A robot arm's base joint and shoulder joint meet in this hollow elbow. The datum is the point where their axes cross at right angles, one upright and one level. From below comes the base joint's cartridge, 74 mm in diameter; its rear face lies 12.5 mm below the datum and has four M5 threads on a 61 mm circle, one of them in a radial slot 7 mm wide and 1 mm deep, which takes a dowel bush that sets the cartridge's angle, and its board and cables stand about 35 mm above that face. The neighbouring link ends 84 mm below the datum, and needs a 1 mm gap, sealed by a rubber ring that sits 78 mm across and 1.5 mm deep in this part's mouth. To the side, the shoulder's output flange, 72 mm across and 8.5 thick, has its inner face 41.5 mm from the datum and twelve radial M3 threads round its rim. The neighbour below is 86 mm across at its top, the one at the side 81. Either joint gives up to 105 N m. A fitter must reach the plugs inside, and splashes must stay out. The yearly need is 300.

A bent hollow body with two bores at right angles suits a cored sand casting at 300 a year. It is A356, heat treated to T6, with 5 mm walls, and is machined only where neighbours, covers and screws fit. Both legs are 81 mm across, like the link at the side; the 74 mm bore leaves 3.5 mm of wall, and 1.5 mm round the sealing ring's seat.

The cartridge is drawn up against four ribs by M5 screws from above. At 8 kN each, friction holds 4 × 8,000 × 0.15 × 0.0305 = 146 N m, against 105. The ribs are 12 mm wide and carry the screw seats 27.5 mm above the cartridge's face; round the 10.2 mm counterbores they widen to 15 mm. The counterbores open upward, so silicone plugs must close them against splashes.

The shoulder flange enters a 72 mm socket and is held by twelve countersunk radial screws. These lie in a groove 0.5 mm deep, where a rubber band can cover them. Opposite the shoulder, a 34 mm opening gives access to the cables' plugs; a silicone cover must close it against splashes.

The part in build123d (millimetres):

```python
"""Turret. The origin is the datum; x points to the shoulder joint (J2) and z down to the base joint (J1)."""

import math
from dataclasses import dataclass
from functools import cache
from build123d import *

SHOULDER_HEIGHT, UPPER_ARM, FOREARM, WRIST_OFFSET, WRIST_LENGTH = 122, 316, 248, 106, 140
LEAN, DROOP, WRIST_RISE = 38, 30, 12  # upper arm from upright, forearm below level, J5 above level
BARREL = 81  # outside diameter of the large housings
WRIST = 55
GAP = 1
BAND = 8.5
BAND_STEP = 0.5
BOND = 0.06
FOOT_HEIGHT = 38
J1_FACE = 25.5
TURRET_LEG = 50
TURRET_FULL = 2
TIE_CIRCLE, TIE_SCREW, TIE_BOSS, TIE_ENGAGED = 61, 5, 10, 6  # four screws of 8 kN draw a large cartridge home: their friction holds 146 N m
TURRET_BOSS, TURRET_RIBS = 12, (45, 120, 240, 315)  # width and directions of the turret's ribs for them
TURRET_HEAD_BOSS, TURRET_HEAD_FROM = 15, 111  # the ribs are wider round the counterbores
TURRET_SCREW = 35
TIE_SEAT = 10.2
TIE_WASHER = (5.3, 10, 1.5)  # hardened washers spread the 8 kN to 146 MPa on the castings
BUSH, BUSH_LENGTH, BUSH_PROUD = 7, 7, 0.8  # a dowel bush round one of them is bonded into the link
J4_MOUTH = 42
J5_MOUTH = 76
J6_MOUTH = 49.5
TURRET_HATCH = (34, 34, 31, -9, BARREL / 2)
TAB_ROOM = (11, 8, 2)


class Large:
    """Cartridge of J1 to J3. z runs from the output face to the board"""
    name, skin, body, nose, bore_to = "Large", BARREL, 74, 9.5, 84
    flange, flange_t, out_circle, out_count, out_screw, dowel, dowel_at = 72, 8.5, 46, 8, 5, 4, 23
    radial_z, radial_count, radial_start, radial_screw = 4.25, 12, 7.5, (3, 10)
    race_bore, race_split, race_from, race_to = 16, 44, 9.5, 21
    gear, pitch, spline_from, spline_to, lip = 70, 50.8, 42.3, 49.8, 3.5
    gear_circle, gear_count, gear_screw, gear_seat, access = 62, 12, (3, 40), 15, 6
    boss, boss_to, cup_circle, cup_count, cup_screw, cup_room = 32, 25.6, 24, 8, (5, 25), 54
    hub, hub_from, tube, tube_bore, shaft_bore, oring = 28, 37.5, 15, 12.5, 16.5, (53, 1)
    seat, bearing, front_bearing, rear_bearing, wall_to = 21, (25, 32, 4), 51.6, 76.7, 55.6
    stator, air_gap, rotor_bore, stack_from, stack, overhang, slots = 60, 43, 33, 58.5, 14, 4, 18
    pilot, plate_hub, plate_from, plate_step, housing_to, plate_to = 71.5, 38, 77.3, 78.8, 78.5, 84
    plate_circle, plate_angles, plate_screw, plate_sink = 66, [22.5 + 45 * k for k in range(8)], (3, 10), 3.2
    brake, brake_to, brake_circle, brake_screw, brake_seat = 46, 94.5, 40, (2.5, 12), 91.5
    ring_from, ring_to, output_ring, motor_ring = 91.5, 96.7, 27.4, 39
    post_circle, post_angles, post_screw, post_stud, board, board_z = 52, (0, 90, 180, 270), 2.5, 5, 68, 99
    lead, lead_hole, brake_lead, motor_wire, brake_wire, thermistor_wire = (26, 20), 5, (26, 160), 62, 34, 60
    plate, seal_seat, bundle, band_z, anchor_tie = 73.8, (2, 1.5), 3.1, 4.25, 13


class Small:
    """Cartridge of J4 to J6, with the same words"""
    name, skin, body, nose, bore_to = "Small", WRIST, 50, 31.5, 64
    flange, flange_t, out_circle, out_count, out_screw, dowel, dowel_at = 50, 5, 37, 4, 4, 4, 16
    radial_z, radial_count, radial_start, radial_screw = 40.5, 8, 0, (2.5, 6)
    race_bore, race_split, race_from, race_to = 11, 32, 8.4, 13
    gear, pitch, spline_from, spline_to, lip = 50, 35.6, 31.5, 37.5, 0
    race, race_spigot, spline_spigot = 50.2, 1.2, 2  # bearing and toothed ring are centred by spigots in the gear housing's bore
    gear_circle, gear_count, gear_screw, gear_seat, access = 44, 8, (3, 35), 8.4, 6.35
    boss, boss_to, cup_circle, cup_count, cup_screw, cup_room = 23, 16.4, 17, 6, (4, 16), 38
    hub, hub_from, tube, tube_bore, shaft_bore, oring = 18, 27.7, 9, 7, 10, (37, 0.6)
    seat, bearing, front_bearing, rear_bearing, wall_to = 13, (15, 21, 4), 38.8, 58.2, 42
    stator, air_gap, rotor_bore, stack_from, stack, overhang, slots = 38, 25, 17, 46, 10, 3.3, 12
    pilot, plate_hub, plate_from, plate_step, housing_to, plate_to = 38 + BOND, 23.6, 60.1, 61, 61, 64
    plate_circle, plate_angles, plate_screw, plate_sink = 42, (0, 75, 180, 285), (2, 8), 0  # uneven: the heads key the cartridge in its link, and leave the standoffs room to turn
    brake, brake_to, brake_circle, brake_screw, brake_seat = 30, 72.7, 26, (2, 10), 70.5
    ring_from, ring_to, output_ring, motor_ring = 70.5, 74.7, 17, 27
    post_circle, post_angles, post_screw, post_stud, board, board_z = 34.4, (90, 210, 330), 2, 3.5, 41, 77
    lead, lead_hole, brake_lead, motor_wire, brake_wire, thermistor_wire = (16.4, 30), 3.5, (17.5, 150), 48, 28, 44
    plate, seal_seat, bundle, band_z, anchor_tie = 45.8, (1.2, 1.2), 2.9, 39.75, 6.5


PITCH = {2: 0.4, 2.5: 0.45, 3: 0.5, 4: 0.7, 5: 0.8, 6: 1, 7: 0.5, 16: 1.5}
CLEAR = {2: 2.4, 2.5: 2.9, 3: 3.4, 4: 4.5, 5: 5.5, 6: 6.6}
SUNK = 2.24  # head of ISO 10642, in diameters


def sin(degrees):
    return math.sin(math.radians(degrees))


def cos(degrees):
    return math.cos(math.radians(degrees))


def polar(radius, angle):
    return radius * cos(angle), radius * sin(angle)


def frame(origin, x, z):
    return Location(Plane(origin, x, z))


X, Z = Vector(1, 0, 0), Vector(0, 0, 1)
ALONG_ARM, ALONG_FOREARM, ALONG_J5 = Vector(0, sin(LEAN), cos(LEAN)), Vector(0, -cos(DROOP), -sin(DROOP)), Vector(0, -cos(WRIST_RISE), sin(WRIST_RISE))
SHOULDER = Z * SHOULDER_HEIGHT
ELBOW = SHOULDER + ALONG_ARM * UPPER_ARM
WRIST_ROOT = ELBOW + ALONG_FOREARM * FOREARM
WRIST_CORNER = WRIST_ROOT - X * WRIST_OFFSET
HAND = WRIST_CORNER + ALONG_J5 * WRIST_LENGTH
J2_FACE, J6_FACE = TURRET_LEG - Large.flange_t, J6_MOUTH + Small.nose
FOOT_COLLAR = FOOT_HEIGHT - J1_FACE - Large.flange_t  # J1's gap lies this much higher, on top of the foot, so that water runs off
TURRET_DROP = SHOULDER_HEIGHT - FOOT_HEIGHT - GAP
J1 = frame(Z * J1_FACE, X, Z)
J2 = frame(SHOULDER - X * J2_FACE, ALONG_ARM, -X)
J3 = frame(ELBOW - X * J2_FACE, -ALONG_ARM, -X)
J4 = frame(WRIST_ROOT - X * (J4_MOUTH + GAP - Small.nose), ALONG_FOREARM, -X) * Rot(0, 0, 90)
J5 = frame(WRIST_CORNER + ALONG_J5 * (J5_MOUTH + Small.nose), X, -ALONG_J5) * Rot(0, 0, 90)
J6 = frame(HAND - X * J6_FACE, -ALONG_J5, X)
Large.joints, Small.joints = (J1, J2, J3), (J4, J5, J6)
AT_TURRET = frame(SHOULDER, -X, -Z)
FLIP = Rot(180, 0, 0)


def seen(link, joint):
    """A cartridge's frame in a link's own coordinates."""
    return link.inverse() * joint


def circle(diameter, count, z, start=0, below=False):
    """Places on a bolt circle, entered from above or from below."""
    return [Pos(*polar(diameter / 2, start + 360 * k / count), z) * (FLIP if below else Pos()) for k in range(count)]


def radial(radius, z, angle):
    return Rot(0, 0, angle) * Pos(radius, 0, z) * Rot(0, 90, 0)


def moved(by, places):
    return [by * place for place in places]


@dataclass
class Holes:
    """Like holes that run down from their places: plain, reamed or tapped, with a counterbore (diameter, depth) or a countersink."""
    places: list
    d: float
    depth: float
    thread: float = 0
    blind: bool = False
    ream: bool = False
    bore: tuple = ()
    sink: float = 0
    tip: float = 0

    def tool(self):
        end, r = -self.depth - (0 if self.blind else 0.3), self.d / 2
        top = [(self.bore[0] / 2, 0), (self.bore[0] / 2, -self.bore[1]), (r, -self.bore[1])] if self.bore else [(self.sink / 2, 0), (r, r - self.sink / 2)] if self.sink else [(r, 0)]
        core = (self.d - PITCH[self.d]) / 2 if self.thread else r
        low = [(r, -self.thread), (core, -self.thread), (core, end)] if self.thread and self.blind else [(r, end)]
        return Solid.revolve(half_section([(0, 0.3), (top[0][0], 0.3), *top[not self.sink:], *low, (0, end - self.tip)]), 360, Axis.Z)


def drill(patterns):
    for holes in patterns:
        add([place * holes.tool() for place in holes.places], mode=Mode.SUBTRACT)


def chamfered(points):
    """Corners (r, z); a third number is the chamfer there."""
    out = []
    for before, here, after in zip(points[-1:] + points[:-1], points, points[1:] + points[:1]):
        for other in (before, after) if len(here) > 2 else ():
            share = here[2] / math.dist(here[:2], other[:2])
            out.append((here[0] + (other[0] - here[0]) * share, here[1] + (other[1] - here[1]) * share))
        if len(here) == 2:
            out.append(here)
    return out


def half_section(points):
    return Face(Wire.make_polygon([(r, 0, z) for r, z in chamfered(points)]))


def ring(bore, outside, z0, z1):
    return [(bore / 2, z0), (outside / 2, z0), (outside / 2, z1), (bore / 2, z1)]


def outline(corners):
    """A flat outline through corners (x, y, radius)."""
    with BuildSketch(mode=Mode.PRIVATE) as sketch:
        Polygon(*[corner[:2] for corner in corners], align=None)
        for x, y, radius in corners:
            if radius:
                fillet(sketch.vertices().sort_by_distance((x, y, 0))[0], radius)
    return sketch.sketch.face()


def rod(diameter, z0, z1, at=Pos()):
    return at * Solid.make_cylinder(diameter / 2, z1 - z0, Plane.XY.offset(z0))


def spun(profile, at=Pos()):
    return at * Solid.revolve(half_section(profile), 360, Axis.Z)


def radial_places(j, radius):
    return [radial(radius, j.radial_z, j.radial_start + 360 * k / j.radial_count) for k in range(j.radial_count)]


def tie_places(z):
    return circle(TIE_CIRCLE, 4, z, 45)


AT_BUSH = tie_places(Large.plate_to)[0]
TURRET_SEAT = Large.plate_to - TIE_ENGAGED + TURRET_SCREW - TIE_WASHER[2]
ON_X = frame((0, 0, 0), Z, X)


def corner_body(radius, leg_x, leg_z, full):
    """Two round legs, along x and z, mitred inside and rounded outside."""
    s, plan = math.sqrt(0.5), [((-1, 0), 1), ((-1, -1), full), ((0, -1), 1)]
    faces = [Face.make_bezier_surface([[(x * a * radius, side * b * radius, z * a * radius) for (x, z), _ in plan] for a, b in ((1, 0), (1, 1), (0, 1))],
                                      [[weight * k for _, weight in plan] for k in (1, s, 1)]) for side in (1, -1)]
    for x, z in ((-radius, 0), (0, -radius)):
        arcs = [Edge.make_three_point_arc((x, 0, z), (x * s, side * radius * s, z * s), (0, side * radius, 0)) for side in (1, -1)]
        faces.append(Face(Wire([*arcs, Edge.make_line((0, -radius, 0), (0, radius, 0))])))
    mitre = Plane((0, 0, 0), z_dir=(1, 0, -1))
    legs = rod(2 * radius, 0, leg_x, ON_X).split(mitre, Keep.TOP).fuse(rod(2 * radius, 0, leg_z).split(mitre, Keep.BOTTOM))
    return legs.fuse(Solid(Shell(faces)).fix())


CORE_PRINT = 22
WRIST_STEP, PLATE_ROOM = Small.housing_to + 0.3, Small.plate + 0.4  # a wrist's bore steps down to the rear plate


def hatch_frame(hatch, outward):
    """z points out through a service opening; the cover's hooks lie along x."""
    along = Z if outward.X else X
    return frame(along * hatch[3], along, outward)


def hatch_pad(hatch, outward):
    """The flat ring that a cover's hooks catch under."""
    return rod(hatch[0] + 7, hatch[2], hatch[2] + 15, hatch_frame(hatch, outward))


def hatch_print(hatch, outward):
    return rod(hatch[0] - 4, hatch[2] - 8, hatch[1] + 6 + CORE_PRINT, hatch_frame(hatch, outward))


def tab_outline(hatch, size):
    reach, width, depth = size
    with BuildSketch(mode=Mode.PRIVATE) as sketch:
        SlotOverall(reach + 6, width)
    return Pos(hatch[0] / 2 + reach / 2 - 3, 0, hatch[4] - depth) * sketch.sketch.face()


def tab(hatch, size):
    return Solid.extrude(tab_outline(hatch, size), Z * 4)


def hatch_cut(hatch, outward):
    hole, seat, under = hatch[:3]
    opening = spun([(0, under - 2.5), (hole / 2, under - 2.5), (hole / 2, seat, 0.4), (hole / 2 + 2, seat), (hole / 2 + 2, seat + 9), (0, seat + 9)])
    return hatch_frame(hatch, outward) * opening.fuse(tab(hatch, TAB_ROOM))


def cartridge_bore(j, joint, short=0):
    """The cartridge's rear plate stops on the bore's floor."""
    r, mouth, (width, depth) = j.body / 2, j.nose + short, j.seal_seat
    end = [(r, j.bore_to)] if j is Large else [(r, WRIST_STEP), (PLATE_ROOM / 2, WRIST_STEP), (PLATE_ROOM / 2, j.bore_to)]
    return spun([(0, mouth), (r + width, mouth), (r + width, mouth + depth), (r, mouth + depth, 0.4), *end, (0, j.bore_to)], joint)


def flange_socket(j, joint):
    """The pilot for an output flange, and the room in which a small cartridge's nose runs."""
    r, mouth = j.flange / 2, j.nose - GAP
    wall = [(r, mouth - 0.5), (r + 0.5, mouth)] if j is Large else [(r, 3), (r + 0.5, 3), (r + 0.5, mouth - 0.5), (r + 1, mouth)]
    return spun([(0, 0), (r, 0), *wall, (0, mouth)], joint)


def band_seat(j, joint):
    return spun(ring(j.skin - 2 * BAND_STEP, j.skin + 1, j.band_z - BAND / 2, j.band_z + BAND / 2), joint)


def band_holes(j, joint):
    d, r = j.radial_screw[0], j.skin / 2 - BAND_STEP
    return [Holes([joint * place * Rot(0, 0, 90) for place in radial_places(j, r)], d + 0.2, r - j.flange / 2, sink=SUNK * d + 0.4)]


def bush_hole(joint):
    return Holes([joint * AT_BUSH * FLIP], BUSH + 0.02, BUSH_LENGTH - BUSH_PROUD + 0.8, blind=True, ream=True, tip=0.3 * BUSH)


def tie_bosses(top, turns=(45, 135, 225, 315), width=TIE_BOSS, foot=Large.plate_to):
    """Ribs that stand in from the wall, with stock on their ends."""
    rib = outline([(-width / 2, -width / 2, width / 2 - 0.1), (22, -width / 2, 0), (22, width / 2, 0), (-width / 2, width / 2, width / 2 - 0.1)])
    return [place * Rot(0, 0, turn) * Solid.extrude(rib, Z * (top - foot)) for place, turn in zip(tie_places(foot - 1.5), turns)]


@cache
def turret_skin():
    return corner_body(BARREL / 2, TURRET_LEG, TURRET_DROP, TURRET_FULL)


@cache
def turret_core():
    with BuildPart() as core:
        add(corner_body(BARREL / 2 - 5, J2_FACE - 4, TURRET_DROP + CORE_PRINT, TURRET_FULL))
        add(rod(Large.flange - 6, 34, TURRET_LEG + CORE_PRINT, ON_X))
        add([hatch_pad(TURRET_HATCH, -X), *moved(seen(AT_TURRET, J1), tie_bosses(145, TURRET_RIBS, TURRET_BOSS))], mode=Mode.SUBTRACT)
        add(moved(seen(AT_TURRET, J1), tie_bosses(145, TURRET_RIBS, TURRET_HEAD_BOSS, TURRET_HEAD_FROM)), mode=Mode.SUBTRACT)
        add(hatch_print(TURRET_HATCH, -X))
    return core.part


def turret_holes():
    top = SHOULDER_HEIGHT - J1_FACE + 38
    return [Holes(moved(seen(AT_TURRET, J1), tie_places(top)), CLEAR[TIE_SCREW], top - Large.plate_to, bore=(TIE_SEAT, top - TURRET_SEAT)),
            bush_hole(seen(AT_TURRET, J1)), *band_holes(Large, seen(AT_TURRET, J2))]


j1, j2 = seen(AT_TURRET, J1), seen(AT_TURRET, J2)
with BuildPart() as turret:
    add(turret_skin())
    for cut in (turret_core(), cartridge_bore(Large, j1, FOOT_COLLAR), flange_socket(Large, j2), band_seat(Large, j2), hatch_cut(TURRET_HATCH, -X)):
        add(cut, mode=Mode.SUBTRACT)
    drill(turret_holes())

result = turret.part
```
